Pressing a lever raises a lantern's globe; this part, carried only by the left side tube, supports the lever's pivot, latches it and stops it. Take the pivot as zero, with x outward, y to the back and z up. The lever is a 3 mm wire that comes from the lantern's centre, bends onto the pivot at x = -7.5 and turns backward at x = 0, splayed 7.5 degrees outward. It rests 48 degrees up, latches level and stops 7 degrees below. It can spring 2.5 mm outward. The tube's centre line passes x = 19.5 at z = 0 and leans 8.8 degrees inward going up. Its body is 17.2 mm wide, with its back face at y = 18.2 and front at 1.6, each a 4.6 mm flat with facets that slope 41 degrees to the sides; thin seam flanges reach 11.25 mm each side of centre. Latched, the lever pushes up with about 14 N at y = 18.6; a 30 N thumb at 44 mm pushes down there with 71 N. Outdoor use, 500,000 a year.

Pivot, latch and stop must keep their places relative to each other, so one folded blank carries all three. It is 0.8 mm DC01 steel, thick enough to give the wire an edge to run on.

A web stands 3.6 mm inboard of the lever's bend, with a 3.3 mm hole for the pivot. It folds into a back plate that lies on the tube's back face, where the lever passes through a window.

The window's inner edge is a ramp that pushes the lever 2.5 mm outward on its way down. Below it the lever springs in under a tooth, whose underside slopes down towards its tip so that the upward load keeps it hooked. Under the tooth, a 45 degree sill guides the wire inward and stops it 7 degrees below level.

Two 8 mm tabs, 36 mm apart in height, pass through the tube's outer seam flange and fold onto its front facet. They take the load, and solder stops them working loose.

The model, in FreeCAD:

```python
"""Catch plate, drawn from the lantern's axis at the floor: x outward, y to the front, z up.
The brief's zero lies at (48.5, 9.9, 80); only PIVOT_Y counts to the back."""

import math
import FreeCAD as App
import Part
from FreeCAD import Vector

PLAY = 0.1
TUBE_W = 8.6
TUBE_H = 8.3  # half depth
SHOULDER, KNEE = (50, 196.5, 16), (71.8, 55.5, 22)
FACET = [(2.3, TUBE_H, 1.5), (TUBE_W - 0.4, 3.2, 1.5)]
LIFTER_WIRE = 3
PIVOT_Y, PIVOT_Z = -(TUBE_H + PLAY + LIFTER_WIRE / 2), 80
CATCH_T, CATCH_BEND, WEB_X, WEB_LEAN, WEB_FOOT, WEB_TOP = 0.8, 0.6, 44.9, 2.7, -21.7, 42  # heights from the pivot
CATCH_TABS, CATCH_TAB_W, CATCH_TAB_L, CATCH_TAB_R, CATCH_TAB_U = (79, 115), 8, 6, 3.5, TUBE_W + 0.35
SILL_Z, LINTEL_Z, POCKET_X, TOOTH_X, PIVOT_HOLE = PIVOT_Z - 6.1, 109.5, 49.4, 52, LIFTER_WIRE + 0.3
SILL_W, SILL_SLOPE = 4.6, 45  # the sill's slope leads the lever in under the tooth
CATCH_WINDOW = [(60, LINTEL_Z, 2), (48.6, LINTEL_Z, 1), (49.2, 98, 5), (TOOTH_X, PIVOT_Z + 1.5, 0.4), (POCKET_X, PIVOT_Z + 1.8, 0.5),
                (POCKET_X, SILL_Z, 1.6), (POCKET_X + SILL_W, SILL_Z + SILL_W * math.tan(math.radians(SILL_SLOPE)), 2), (62, 81, 2)]  # lintel, ramp, tooth, pocket, sill


def beside(profile, by):
    """The profile that runs parallel to this one, `by` to its right."""
    ways = [(Vector(*b[:2]) - Vector(*a[:2])).normalize() for a, b in zip(profile, profile[1:])]
    result = []
    for (u, v, *radius), a, b in zip(profile, [ways[0], *ways], [*ways, ways[-1]]):
        shift = (a + b).cross(Vector(0, 0, 1)) * (by / (1 + a.dot(b)))
        result.append((u + shift.x, v + shift.y, *(r + by * math.copysign(1, a.cross(b).z) for r in radius)))
    return result


def outline(points):
    """A polygon with its corners rounded."""
    corners = [Vector(*p[:2]) for p in points]
    bends = []
    for i, (u, v, *radius) in enumerate(points):
        corner = corners[i]
        start = middle = end = corner
        if radius:
            a = (corner - corners[i - 1]).normalize()
            b = (corners[(i + 1) % len(corners)] - corner).normalize()
            half = a.getAngle(b) / 2
            reach = radius[0] * math.tan(half)
            start, end = corner - a * reach, corner + b * reach
            middle = corner + (b - a).normalize() * (radius[0] / math.cos(half) - radius[0])
        bends.append((start, middle, end))
    edges = []
    for (start, middle, end), (following, _, _) in zip(bends, bends[1:] + bends[:1]):
        if start != end:
            edges.append(Part.Arc(start, middle, end).toShape())
        edges.append(Part.LineSegment(end, following).toShape())
    return Part.Face(Part.Wire(edges))


def wall(profile, thickness):
    """The section of a sheet that follows a profile."""
    return outline(profile + beside(profile, thickness)[::-1])


def prism(section, plane, start, end):
    """A section extruded along the normal of its plane, from start to end."""
    solid = section.extrude(Vector(0, 0, end - start))
    solid.Placement = plane * App.Placement(Vector(0, 0, start), App.Rotation())
    return solid


def leg(z):
    """The plane across the tube's straight leg at height z: x points outward, y to the front."""
    top, low = Vector(SHOULDER[0], 0, SHOULDER[1]), Vector(KNEE[0], 0, KNEE[1])
    up = (top - low).normalize()
    return App.Placement(low + up * ((z - low.z) / up.z), App.Rotation(Vector(0, 0, 1), up))


def front_view(plane, across, along):
    """(x, z) of a point that lies so far across and along a section plane."""
    point = plane.multVec(Vector(across, 0, along))
    return point.x, point.z


WEB = App.Placement(Vector(WEB_X, 0, PIVOT_Z), App.Rotation(Vector(0, 1, 0), 180 + WEB_LEAN))  # across the web: x points inward, z down
WEB_BEND = [(-2, -TUBE_H), (0, -TUBE_H, CATCH_BEND), (0, -TUBE_H + 1)]


def catch_back():
    """The back plate, as (x, z): an arm to each tab, and between them the window with its ramp and tooth."""
    foot, top = (front_view(WEB, -CATCH_BEND, -h) for h in (WEB_FOOT, WEB_TOP))
    low, high = ([front_view(leg(z), CATCH_TAB_U - CATCH_BEND, j * CATCH_TAB_W / 2) for j in (1, -1)] for z in CATCH_TABS)
    return [foot, top, (56, top[1], 3), *high, *CATCH_WINDOW, *low, (60, foot[1], 8)]


def catch_web():
    """The web, as (y, height above the pivot); the lifter turns in a hole in it."""
    front, root = 5 - PIVOT_Y, -TUBE_H + CATCH_BEND
    return [(root, WEB_FOOT), (front, WEB_FOOT, 3), (front, 8, 5), (root + 5, WEB_TOP, 2), (root, WEB_TOP)]


def catch_tab(folded=True):
    """A tab's section across the tube: through the seam, then down on the front facet."""
    (u1, v1, _), (u0, v0, _) = FACET
    way = Vector(u1 - u0, v1 - v0, 0).normalize()
    knee = Vector(u0, v0, 0) + way * ((CATCH_TAB_U - u0) / way.x)
    tip = knee + (way if folded else Vector(0, 1, 0)) * CATCH_TAB_L
    start = [(CATCH_TAB_U - CATCH_BEND - 1, -TUBE_H), (CATCH_TAB_U, -TUBE_H, CATCH_BEND)]
    return start + [(knee.x, knee.y, 1.5)] * folded + [(tip.x, tip.y)]


folded = True

back_plane = App.Placement(Vector(0, 0, 0), App.Rotation(Vector(1, 0, 0), 90))  # x outward, y up
back = prism(outline(catch_back()), back_plane, TUBE_H, TUBE_H + CATCH_T)

web_plane = WEB * App.Placement(
    Vector(0, 0, 0), App.Rotation(Vector(0, 1, 0), Vector(0, 0, -1), Vector(-1, 0, 0), "ZXY")
)  # x to the front, y up the web
hole = Part.Face(Part.Wire(Part.makeCircle(PIVOT_HOLE / 2, Vector(-PIVOT_Y, 0, 0))))
web = prism(outline(catch_web()), web_plane, -CATCH_T, 0).cut(prism(hole, web_plane, -CATCH_T - 1, 1))

bend = prism(wall(WEB_BEND, CATCH_T), WEB, -WEB_TOP, -WEB_FOOT)
tabs = [prism(wall(catch_tab(folded), CATCH_T), leg(z), -CATCH_TAB_W / 2, CATCH_TAB_W / 2) for z in CATCH_TABS]
catch = back.multiFuse([web, bend, *tabs]).removeSplitter()

short = [e for e in catch.Edges if abs(e.Length - CATCH_T) < 1e-4 and e.CenterOfMass.x > KNEE[0] - 8]
catch = catch.makeFillet(CATCH_TAB_R, sorted(short, key=lambda e: e.CenterOfMass.y)[-4:])

result = catch
Part.show(result)
```
